Needed: 800 a year of the hand screw that clamps each hinge of a small bench arm. Depths are from the outer face that it tightens against.

- It passes a plain 10.2 mm bore, 2.8 mm long, then a 0.4 mm gap.
- It then enters a 10 mm thread, pitch 2 mm, 0.85 mm deep with 35 degree flanks, 9.2 mm long. It must not stand out beyond that.
- Teeth between the two ears carry the hinge's moment but push the ears apart with 35 N. The clamp must stay well above that, tightened by fingers alone.
- To move the hinge, it is backed off by 2.4 mm and must still hold the ears together and act as pivot.
- The ear's face is 24 mm across. At one hinge a fixed collar lies 13.6 mm from the screw's axis.
- Indoors, up to 35 °C; no tooling money.

The knob is 20.6 mm across, which stays on the ear's face and clears the collar by 3.3 mm. It is 16.4 mm long with 16 shallow flutes, for a full finger grip. A twist of 0.3 N m gives about 68 N of clamp at a friction of 0.3, nearly twice the 35 N from the teeth. That is the fresh clamp: PLA relaxes under a steady load, sooner at 35 °C, and with half of it lost only 34 N is left, just under the teeth's push. So it does not stay well above 35 N by itself. On an arm left standing, the screws must be tightened again after the first day, and then whenever a hinge shows play.

The shank is 12.4 mm long, the sum of bore, gap and thread, so its end finishes flush. Backed off by 2.4 mm it still has 6.8 mm in the thread. Its crests are 9.6 mm across, close enough to the bore to serve as the pivot.

PLA printed knob down needs no support and no tooling. The clamp then pulls across the layers, so five walls make the shank nearly solid. Over the 7.9 mm root, 68 N is only 1.4 MPa.

CAD program (build123d, mm):

```python
"""Thumbscrew."""

from collections import namedtuple
from functools import cache
from math import ceil, radians, tan
from build123d import *

PLAY = 0.2  # a side, taken off the shaft
FLANK = 35  # of threads and teeth: prints without drooping
Thread = namedtuple("Thread", "d pitch depth crest ease")
HINGE_THREAD = Thread(10, 2, 0.85, 0.45, 0.1)  # 0.2 clear at crest and flank; it carries the clamp, not the moment
EAR_T = 6
EAR_GAP = 0.4  # left between the two ears, so that the screw clamps through their teeth alone
STACK = 2 * EAR_T + EAR_GAP
KNOB_D = 20.6
KNOB_L = 16.4
FLUTES = (16, 2.4, 0.7)
KNOB_EDGE = 2
FLUTE_RUNOUT = 1
UP = (Align.CENTER, Align.CENTER, Align.MIN)
DOWN = (Align.CENTER, Align.CENTER, Align.MAX)


def root_radius(thread, play=0.0):
    return thread.d / 2 - thread.depth - play


@cache
def threaded_rod(thread, length, play=0.0, ease=0.0):
    """A right-hand thread along z, with a crest on +x at z = 0. It runs on past z = 0 and z = length."""
    pitch = thread.pitch
    root, crest, turns = root_radius(thread, play), thread.d / 2 - play, ceil(length / pitch)
    out = crest + pitch / 40
    narrow = thread.crest / 2 + ease
    wide = narrow + (out - root) * tan(radians(FLANK))
    with BuildPart() as groove:
        with BuildLine() as path:
            Helix(pitch, pitch, root)
        with BuildSketch(Plane.XZ):
            Polygon((root, -narrow), (out, -wide), (out, wide), (root, narrow), align=None)
        sweep(path=path.line, is_frenet=True)
    with BuildPart() as rod:
        with Locations((0, 0, -pitch / 3)):
            Cylinder(crest, length + 2 * pitch / 3, rotation=(0, 0, 100), align=UP)
        with Locations(*[(0, 0, (turn + 0.5) * pitch) for turn in range(-2, turns + 1)]):
            add(groove.part, mode=Mode.SUBTRACT)
    return rod.part


@cache
def shank(thread, length, tip_d=None):
    """A male thread from z = 0, with a 45 degree point."""
    outer = thread.d / 2
    tip = tip_d / 2 if tip_d else root_radius(thread, PLAY) - 0.1
    with BuildPart() as part:
        with BuildSketch(Plane.XZ):
            Polygon((0, 0), (outer, 0), (outer, length - outer + tip), (tip, length), (0, length), align=None)
        revolve(axis=Axis.Z)
        add(threaded_rod(thread, length, PLAY, thread.ease), mode=Mode.INTERSECT)
    return part.part


def knob(d, length, edge, flutes):
    """A fluted grip under z = 0."""
    count, flute_d, depth = flutes
    with BuildPart() as flute:
        with BuildSketch(Plane.XZ):
            SlotOverall(length - edge - FLUTE_RUNOUT, flute_d, rotation=90)
            split(bisect_by=Plane.YZ)
        revolve(axis=Axis.Z)
    with BuildPart() as grip:
        Cylinder(d / 2, length, align=DOWN)
        chamfer(grip.edges().sort_by(Axis.Z)[0], edge)
        with Locations((0, 0, (edge - FLUTE_RUNOUT - length) / 2)), PolarLocations((d + flute_d) / 2 - depth, count, 180 / count):
            add(flute.part, mode=Mode.SUBTRACT)
    return grip.part


with BuildPart() as screw:
    add(knob(KNOB_D, KNOB_L, KNOB_EDGE, FLUTES))
    add(shank(HINGE_THREAD, STACK))

result = screw.part
```
